A holding brake, 75 mm across, sits at the back of a servo motor, and this ring encloses it. It fills the 39 mm between the rear shield and the end cover. Both enter it with 84.95 mm spigots, 12 mm long in front and 8.5 behind, each with an O-ring that needs an 85 mm bore to reach IP65. Four M4 screws on a 97 mm circle, at the diagonals, pass from the cover through this part into the shield and clamp it. Outside, it carries on the outline of the main housing: 95 × 97 mm across flats, with a rounded bead at each corner. Fitters take it and the cover off to change the brake, often after years of paint and sticking seals. The brake's torque does not pass through it. Yearly need: 3,000.

Since the outline is the main housing's, one extrusion die serves both; this is a 39 mm slice of it in 6063-T6.

It is bored through at 85 mm, which clears the 75 mm brake by 5 mm all round. Each end opens by 0.6 mm over 1.6 mm, about 20°, so the O-rings slide in without being cut.

The 4.5 mm screw holes run through the corner beads. They leave 3.75 mm of wall to the bore, and the seals sit inside the screw circle.

Four notches on the underside, two at each end, are 10 mm wide, 4 deep and cut 2 mm into the end face. A screwdriver there parts either joint without marking the sealing bore.

CAD program (FreeCAD, mm):

```python
"""Brake housing."""

import math
import FreeCAD as App
import Part
from FreeCAD import Vector

BRAKE_HOUSING_L = 39
SIDE_X, TOP_Y, LIP_Y = 47.5, 48.5, 49
PANEL_HALF, PANEL_SLOPE, GROOVE_Y, GROOVE_X = 12, 20, 18, 42
TIE_X, TIE_Y, CHANNEL_W, LIP_T = 45, 29, 5.4, 1.5
BEAD_XY, BEAD_R = 39.7, 5.5
SPIGOT_D = 85
SEAT_L = 9
SEAT_LEAD, SEAT_LEAD_L = 0.6, 1.6  # 20 degrees, for the O-ring
PRY_X, PRY_W, PRY_GAP, PRY_DEPTH = 18, 10, 2, 4  # notches for a screwdriver, under the brake housing
M4_CLEAR = 4.5
COVER_PCD = 97


def slope(degrees):
    return math.tan(math.radians(degrees))


def polar(r, degrees):
    return r * math.cos(math.radians(degrees)), r * math.sin(math.radians(degrees))


def four(x, y):
    return [(x, y), (-x, y), (-x, -y), (x, -y)]


COVER_HOLES = four(*polar(COVER_PCD / 2, 45))


def bend(before, corner, after, radius):
    """Start, middle and end of the arc that rounds a corner."""
    u, v = (before - corner).normalize(), (after - corner).normalize()
    half = u.getAngle(v) / 2
    run = radius / math.tan(half)
    return corner + u * run, corner + (u + v).normalize() * (radius / math.sin(half) - radius), corner + v * run


def outline(corners):
    """A closed face through rounded corners (x, y, r)."""
    spots = [Vector(x, y, 0) for x, y, r in corners]
    turns = [bend(spots[k - 1], spots[k], spots[(k + 1) % len(spots)], c[2]) for k, c in enumerate(corners)]
    edges = []
    for last, turn in zip(turns[-1:] + turns, turns):
        if (turn[0] - last[-1]).Length > 1e-6:
            edges.append(Part.LineSegment(last[-1], turn[0]).toShape())
        edges.append(Part.Arc(*turn).toShape())
    return Part.Face(Part.Wire(edges))


def section(*corners):
    """Half section (r, z) of a round feature."""
    points = [Vector(r, 0, z) for r, z in corners]
    return Part.Face(Part.makePolygon(points + points[:1]))


def all_round(quarter):
    """The first quadrant's corners, mirrored into the other three."""
    half = quarter + [(-x, y, r) for x, y, r in reversed(quarter)]
    return half + [(-x, -y, r) for x, y, r in half]


def seat(face, way):
    """Path (r, z) of a housing's spigot seat, with the O-ring's lead-in."""
    r = SPIGOT_D / 2
    return [(r + SEAT_LEAD, face), (r, face + way * SEAT_LEAD_L), (r, face + way * SEAT_L)]


def profile_corners():
    """Side panels, eight open bolt channels, and a bead at each corner."""
    c0, c1, r = TIE_Y - CHANNEL_W / 2, TIE_Y + CHANNEL_W / 2, CHANNEL_W / 2
    lip0, lip1, floor = c0 - LIP_T, c1 + LIP_T, TIE_X - r
    return all_round([(SIDE_X, PANEL_HALF, 1), (SIDE_X - (GROOVE_Y - PANEL_HALF) * slope(PANEL_SLOPE), GROOVE_Y, 0.8), (GROOVE_X - 1.5, GROOVE_Y + 1.5, 1.5), (GROOVE_X - 1.5, lip0, 1.5),
                      (SIDE_X, lip0, 0.6), (SIDE_X, c0, 0.6), (floor, c0, r), (floor, c1, r), (SIDE_X, c1, 0.6), (SIDE_X, lip1, 0.6),
                      (BEAD_XY, lip1, 0.8), (BEAD_XY, BEAD_XY, BEAD_R), (lip1, BEAD_XY, 0.8),
                      (lip1, LIP_Y, 0.6), (c1, LIP_Y, 0.6), (c1, floor, r), (c0, floor, r), (c0, LIP_Y, 0.6), (lip0 + 0.3, LIP_Y, 0.6), (lip0 - 0.2, TOP_Y, 0.6)])


def pry_slot(x, z):
    """Round-ended slot centred on (x, z), cut in from the -y side."""
    y, run = PRY_DEPTH - TOP_Y, PRY_W / 2 - PRY_GAP
    a, b = Vector(x - run, y, z - PRY_GAP), Vector(x + run, y, z - PRY_GAP)
    c, d = Vector(x + run, y, z + PRY_GAP), Vector(x - run, y, z + PRY_GAP)
    wire = Part.Wire([
        Part.LineSegment(a, b).toShape(),
        Part.Arc(b, Vector(x + PRY_W / 2, y, z), c).toShape(),
        Part.LineSegment(c, d).toShape(),
        Part.Arc(d, Vector(x - PRY_W / 2, y, z), a).toShape(),
    ])
    return Part.Face(wire).extrude(Vector(0, -(PRY_DEPTH + 1), 0))


housing = outline(profile_corners()).extrude(Vector(0, 0, BRAKE_HOUSING_L))
bore = section((0, 0), *seat(0, 1)[:2], *reversed(seat(BRAKE_HOUSING_L, -1)[:2]), (0, BRAKE_HOUSING_L))
housing = housing.cut(bore.revolve(Vector(0, 0, 0), Vector(0, 0, 1), 360))
for x, y in COVER_HOLES:
    housing = housing.cut(Part.makeCylinder(M4_CLEAR / 2, BRAKE_HOUSING_L, Vector(x, y, 0)))
for x in (-PRY_X, PRY_X):
    for z in (0, BRAKE_HOUSING_L):
        housing = housing.cut(pry_slot(x, z))

result = housing.removeSplitter()
Part.show(result)
```
